Design the fixed half of a hard stop for a robot's rolling joint. The joint must turn freely 170° each way and stop before 175°. Heights are from the gear's flange face; angles are from the arm's back.

- Gear flange: 86 mm across, with a round body of 72 mm rising through its middle.
- Twelve M3 screws clamp the flange, on an 80 mm circle, the nearest 15° either side of the back. Their heads are 5.5 mm across and 3 mm high.
- Moving lug: 10° wide, from 36.5 to 42.5 mm radius and from 5.3 to 8.5 mm height. At the joint's zero it stands at the front. Above 8.5 mm the moving hub is a full ring.
- Round it lies a fixed bore of 87 mm up to 3.5 mm height, and from 4.7 mm a bore of 86 mm that turns with the moving lug.
- The joint's peak torque is 82 N m, and there is no buffer.

We need 50 a year.

The flange's own screws can hold the stop, so it becomes a ring 2 mm thick under their heads, with one lug at the back. It is turned from 42CrMo4 tube, the lug is milled, and the ring is parted off and blackened.

Up to the top of the screw heads, at 5 mm, the lug's foot is 14 mm wide and fills the space between two heads. Above that it narrows to 6°. With the moving lug's 10° the faces meet at 180 − 3 − 5 = 172°.

It ends at 8.2 mm, 0.3 mm under the hub, and is 85 mm across outside, so it stays 0.5 mm clear of the turning bore.

Peak torque puts 82 / 0.0395 = 2,080 N on the lug. Acting 1.75 mm above the foot on a section 6.3 mm by 4.1 mm, it bends the lug to about 200 MPa. That leaves little in 6061 aluminium, hence the alloy steel. A full-speed impact adds to this and is to be tested.

The model, in OpenSCAD:

```openscad
// Upper arm stop ring.

$fn = 192;

// The screws on the gear's flange
screw = 3;
clear = 3.4;
head = 5.5;  // ISO 4762; as high as the thread is thick

// Short gear 20
od = 86;
pcd = 80;
holes = 12;
first = 15;
body = 72;

// A steel ring under the gear's screws, with a lug that the hub's lug meets
stop_ring = 2;
stop_high = 3.2;
stop_angle = 6;

// How high over the gear's flange the fixed lug begins: on the screws' heads
lug_foot = stop_ring + screw;

// The lug's foot fills the room between two screw heads.
stop_foot = pcd * sin(180 / holes) - head - 1.2;

// z = 0 lies on the gear's flange. The lug is set in, to run free in the sleeve.
inner = body / 2 + 0.2;
outer = od / 2;
lug = (od - 1) / 2;
high = lug_foot + stop_high;

module annulus(r) {
    difference() {
        circle(r);
        circle(inner);
    }
}

// A slice from the axis outward, that many degrees wide.
module wedge(middle, angle) {
    polygon([
        [0, 0],
        for (way = [-1, 0, 1])
            od * [cos(middle + way * angle / 2), sin(middle + way * angle / 2)]
    ]);
}

union() {
    linear_extrude(stop_ring)
        difference() {
            annulus(outer);
            for (k = [0 : holes - 1])
                rotate(first + 360 * k / holes)
                    translate([pcd / 2, 0])
                        circle(d = clear);
        }

    linear_extrude(lug_foot)
        intersection() {
            annulus(lug);
            translate([-stop_foot / 2, 0])
                square([stop_foot, od]);
        }

    linear_extrude(high)
        intersection() {
            annulus(lug);
            wedge(90, stop_angle);
        }
}
```
